Background: a small lever on a hand plane swings to square up the blade. This piece is its pivot and keeps it on the frog, the iron casting under the blade.

Requirements, with heights from the floor of the frog's recess:
- The wall under the floor is 3.9 mm thick and has a 4.2 mm hole, open at the back.
- An M5 wave washer lies on the floor and needs a gap of 0.7 mm, so that its spring gives the lever friction.
- The lever is 2 mm thick and has a 5.2 mm hole. It must still swing after assembly.
- The blade slides over the top at 4.6 mm and mustn't touch.
- Side load from the lever: up to 370 N.
- It is never taken apart. 20,000 a year.

The lever must turn while the piece itself sits tight in the wall, so this is a shoulder rivet. The shoulder is 5 mm in diameter and 2.7 mm long: 2 mm for the lever and 0.7 mm for the squeezed washer. It stands on the recess floor, so peening the tail can't pinch the lever.

Below it a 4 mm shank fills the 3.9 mm wall. The tail is peened over behind, to 6 mm across and 1.5 mm thick. A side load of 370 N acts 1.7 mm above the floor and bends the shank with about 100 MPa at most.

The head is 7.5 mm across, enough to cover the 5.2 mm hole, and 1.5 mm thick. Its top lies at 4.2 mm, 0.4 mm under the blade. I use soft cold-heading steel C10C, which upsets cleanly at both ends without cracking, and blacken it.

The part in CadQuery (millimetres):

```python
"""Lateral rivet. z = 0 is the underside of its head, 2.7 above the recess floor.
RECESS_FLOOR and RECESS_BACK are counted from the blade's upper face instead; only their difference, the wall, is used."""

import cadquery as cq

RECESS_FLOOR = -6.6
RECESS_BACK = -10.5
LEVER_T = 2
RIVET_HEAD, RIVET_SHOULDER, RIVET_D, RIVET_TAIL = (7.5, 1.5), 5, 4, (6, 1.5)
WAVE_GAP = 0.7  # a wave washer under the lever gives it friction


def rivet_profile(head, steps, tail=None):
    """A flat head on z = 0, the shank's steps (diameter, end) below it, and the tail as it is peened over."""
    points, z = [(0, head[1]), (head[0] / 2 - 0.3, head[1]), (head[0] / 2, head[1] - 0.3), (head[0] / 2, 0)], 0
    for d, end in steps + ([(tail[0], steps[-1][1] - tail[1])] if tail else []):
        points, z = points + [(d / 2, z), (d / 2, end)], end
    return points + [(0, z)]


RIVET = RIVET_HEAD, [(RIVET_SHOULDER, -LEVER_T - WAVE_GAP), (RIVET_D, RECESS_BACK - RECESS_FLOOR - LEVER_T - WAVE_GAP)], RIVET_TAIL
profile = rivet_profile(*RIVET)

result = cq.Workplane("XZ").polyline(profile).close().revolve(360, (0, 0), (0, 1))
```
